- Steers a 9.5 kg plug-in battery as it is lowered into a drone, and holds it sideways in flight.
- Datum: the guide's upright axis, at its foot.
- Below: a 2 mm sheet tray at height 0, with a 5.5 mm hole on the axis.
- Above: the underside of a 2 mm deck at height 192 mm, with a 5.5 mm hole on the axis.
- Battery: its end face stands 7 mm from the axis. A groove in it, 12.8 mm wide and 5.5 mm deep, runs on the guide and flares at the bottom.
- Load: the battery at 1 g along the groove's width, shared by two guides, 47 N each.
- Motion: slides at every battery change, often with grit and water.
- 600 a year.

Sliding on wet grit without grease points to acetal, which also spares the battery's case. The shape can stay a plain bar, since the lead-in is in the battery's groove.

I saw 12 x 24 mm bar to 192 mm, the distance from tray to deck. The 12 mm side leaves 0.4 mm on each flank of the groove. The 24 mm side puts the face 12 mm from the axis, so it enters the groove by 5 mm and leaves 0.5 mm at its floor.

Each end is tapped M5, 17 mm deep, for one screw through the tray and one through the deck. The long thread suits a soft plastic, and the guide then also ties the tray to the deck.

With 47 N at mid-height, bending is 47 x 192 / 4 = 2,260 N·mm. Over 576 mm³ that is 4 MPa.

The model, in CadQuery:

```python
"""Battery guide."""

import cadquery as cq

PITCH = {5: 0.8}  # ISO 261 coarse
BELLY_Z = 633
PLATE = 2
FRAME_H = 50
HALF_H = FRAME_H / 2
ARM_Z = BELLY_Z + PLATE + HALF_H
DECK_Z = ARM_Z + HALF_H + PLATE
TRAY_Z = BELLY_Z - 140
GUIDE_SECTION = (12, 24)
GUIDE_L = DECK_Z - PLATE - TRAY_Z
TAP_D = 5
TAP_DEPTH = 17

part = cq.Workplane("XY").box(*GUIDE_SECTION, GUIDE_L, centered=(True, True, False))
for end in ("<Z", ">Z"):
    part = (
        part.faces(end)
        .workplane(origin=(0, 0, 0))
        .hole(TAP_D - PITCH[TAP_D], TAP_DEPTH + 3 * PITCH[TAP_D])
        .faces(end)
        .workplane(origin=(0, 0, 0))
        .hole(TAP_D, TAP_DEPTH)
    )

result = part
```
